- Holds a ball nut in the cup of a piston, and is the face that meets a buffer when the leg runs fully in.
- Datum: the ball nut's lower end face, 80 mm across. All depths run down from it.
- The piston's cup has an 85 x 1.5 mm thread from 3 to 10 mm down, with a run-out of 85.5 mm above it, and ends at 10 mm.
- The buffer is a polyurethane tube, 86 mm outside and 54 mm inside. It must touch this piece, not the piston.
- A 50 mm ball screw turns through the middle.
- The nut pulls on it with 28.7 kN at the drive's peak; the buffer presses with up to 115 kN.
- Greasy, closed space.
- 120 a year.

Two loads meet here, and only one reaches the thread. The buffer presses the ring on to the nut, and the nut on to the piston's floor. The thread carries just the drive's pull: 28.7 kN over 7 mm of engagement is about 21 MPa of shear.

The ring is turned and threaded from C45 hollow bar. It is 11 mm high, so that it stands 1 mm proud of the piston and takes the buffer first. Between its chamfers its face runs from 55 to 83 mm and covers most of the buffer. Less the two spanner holes that is 2,978 mm2, at 115,000 / 2,978 = 39 MPa, which is little for C45. The bore clears the screw by 2 mm all round.

A 2 mm lip of 79 mm bears on the nut's end inside the cup's run-out. Two blind 6 mm holes on a 70 mm circle take a pin spanner from the open side. Thread locker, put on a clean and dry thread, keeps the ring from working loose.

The model, in OpenSCAD:

```openscad
// Nut ring. It clamps the ball nut in the piston, and meets the lower buffer.
// z = 0 is the face toward the buffer, 11 mm below the ball nut's end, and z runs up to the nut.

$fn = 192;

EDGE = 0.5;  // broken edge
LEAD_IN = 1;
BALL_NUT_D = 80;
PISTON_THREAD = 85;
NUT_RING_H = 11;
LOWER_BUFFER_BORE = 54;
DRILL_POINT = 0.3;  // length of a drill's point, in diameters
eps = 0.01;

module on_circle(d, count) {
    for (k = [0 : count - 1])
        rotate([0, 0, 360 * k / count])
            translate([d / 2, 0, 0])
                children();
}

module blind_hole(d, depth) {
    rotate_extrude()
        polygon([
            [0, -eps],
            [d / 2, -eps],
            [d / 2, depth],
            [0, depth + DRILL_POINT * d]
        ]);
}

module nut_ring() {
    bore_r = LOWER_BUFFER_BORE / 2;
    thread_r = PISTON_THREAD / 2;
    nut_r = (BALL_NUT_D - 1) / 2;
    step_z = NUT_RING_H - 2;

    rotate_extrude()
        polygon([
            [bore_r, EDGE],
            [bore_r + EDGE, 0],
            [thread_r - LEAD_IN, 0],
            [thread_r, LEAD_IN],
            [thread_r, step_z - LEAD_IN],
            [thread_r - LEAD_IN, step_z],
            [nut_r, step_z],
            [nut_r, NUT_RING_H - EDGE],
            [nut_r - EDGE, NUT_RING_H],
            [bore_r + EDGE, NUT_RING_H],
            [bore_r, NUT_RING_H - EDGE]
        ]);
}

difference() {
    nut_ring();
    on_circle(70, 2) blind_hole(6, 6);  // for a pin spanner
}
```
